A toy robot's yellow body has a shallow recess in its rear deck, to be filled by a black trim piece. We need 100,000 a year.

Datum: the centre of the recess's flat floor.

- The recess measures 36.4 mm across the robot and 12.4 mm along it, with 3.2 mm corner radii.
- Two round cups sink into its floor, 11 mm to each side of the datum. Each is 4.7 mm across at its bottom, which lies 4.7 mm below the datum, and widens slightly upwards.
- Each cup's bottom is 1.6 mm thick, with a 2.5 mm hole for a 2.2 × 6.5 mm thread-forming screw from below.
- The piece may stand up to 4 mm above the recess's floor.
- No screw may show from outside.
- It must stay in place, without sharp edges, when the toy falls 850 mm.

The screws come from below, so the piece needs blind bosses. Above the recess's floor there is room for only 4 mm, too little for a good thread. The two 4.4 mm bosses therefore reach 4.7 mm down to the bottoms of the cups. A 6.5 mm screw loses 1.6 mm in the cup and has 4.9 mm left in the boss, over two diameters.

The visible part is a shallow tray turned upside down, 36 × 12 mm and 3.1 mm high. That leaves 0.2 mm of play all round in the recess. The top is 1.6 mm thick and the skirt 1.3 mm, and the pilot holes stop 1.6 mm below the top face.

ABS withstands the drop and comes out of the mould black. Everything draws vertically, with 2 degrees of taper on the skirt, so a plain two-plate injection mould is enough. A 0.5 mm chamfer takes the sharpness off the upper edge.

The model, in OpenSCAD:

```openscad
/*
Deck insert, drawn in its place on the robot: x across, y to the rear, z up.

The brief's datum, the centre of the recess's floor, lies at (0, 35, 47.8).
*/

$fn = 96;

WALL = 1.6;
THIN = 1.3;
DRAFT = 0.6;
PILOT = 1.75;
BOSS = 4.4;
DECK_SIZE = [36, 12];
DECK_Y = 35;
DECK_Z = [47.8, 50.9];
DECK_SCREW_X = 11;
DECK_SCREW_Z = DECK_Z[1] - WALL - 6.2;
DECK_RADIUS = 3;
DECK_DRAFT = 2;
CHAMFER = 0.5;
eps = 0.01;

// A drafted boss: d across at its tip, growing upwards.
module post(d, length, draft = DRAFT) {
    cylinder(h = length, r1 = d / 2, r2 = d / 2 + length * tan(draft));
}

// The hole for a thread-forming screw, with its lead-in.
module pilot(depth) {
    slope = 0.25 / 0.3;
    cylinder(h = depth,
             r1 = PILOT / 2 + depth * tan(0.5) / 2,
             r2 = PILOT / 2 - depth * tan(0.5) / 2);
    translate([0, 0, -eps])
        cylinder(h = 0.3 + eps, r1 = PILOT / 2 + 0.25 + eps * slope, r2 = PILOT / 2);
}

// Places its children at the four corner centres of the deck outline.
module deck_corners() {
    for (x = [-1, 1], y = [-1, 1])
        translate([x * (DECK_SIZE[0] / 2 - DECK_RADIUS),
                   DECK_Y + y * (DECK_SIZE[1] / 2 - DECK_RADIUS), 0])
            children();
}

module deck_body() {
    height = DECK_Z[1] - DECK_Z[0];
    // the chamfer is measured along the drafted side
    side = height - CHAMFER * cos(DECK_DRAFT);
    r_side = DECK_RADIUS - side * tan(DECK_DRAFT);
    r_top = DECK_RADIUS - height * tan(DECK_DRAFT) - CHAMFER;
    translate([0, 0, DECK_Z[0]])
        hull()
            deck_corners()
                rotate_extrude()
                    polygon([[0, 0], [DECK_RADIUS, 0], [r_side, side], [r_top, height], [0, height]]);
}

module deck_cavity() {
    height = DECK_Z[1] - DECK_Z[0] - WALL;
    r = DECK_RADIUS - THIN;
    translate([0, 0, DECK_Z[0] - eps])
        hull()
            deck_corners()
                cylinder(h = height + eps,
                         r1 = r + eps * tan(DECK_DRAFT),
                         r2 = r - height * tan(DECK_DRAFT));
}

module deck_screws() {
    for (side = [-1, 1])
        translate([side * DECK_SCREW_X, DECK_Y, DECK_SCREW_Z])
            children();
}

module deck_insert() {
    difference() {
        union() {
            difference() {
                deck_body();
                deck_cavity();
            }
            deck_screws() post(BOSS, DECK_Z[1] - 1 - DECK_SCREW_Z);
        }
        deck_screws() pilot(6.2);
    }
}

deck_insert();
```
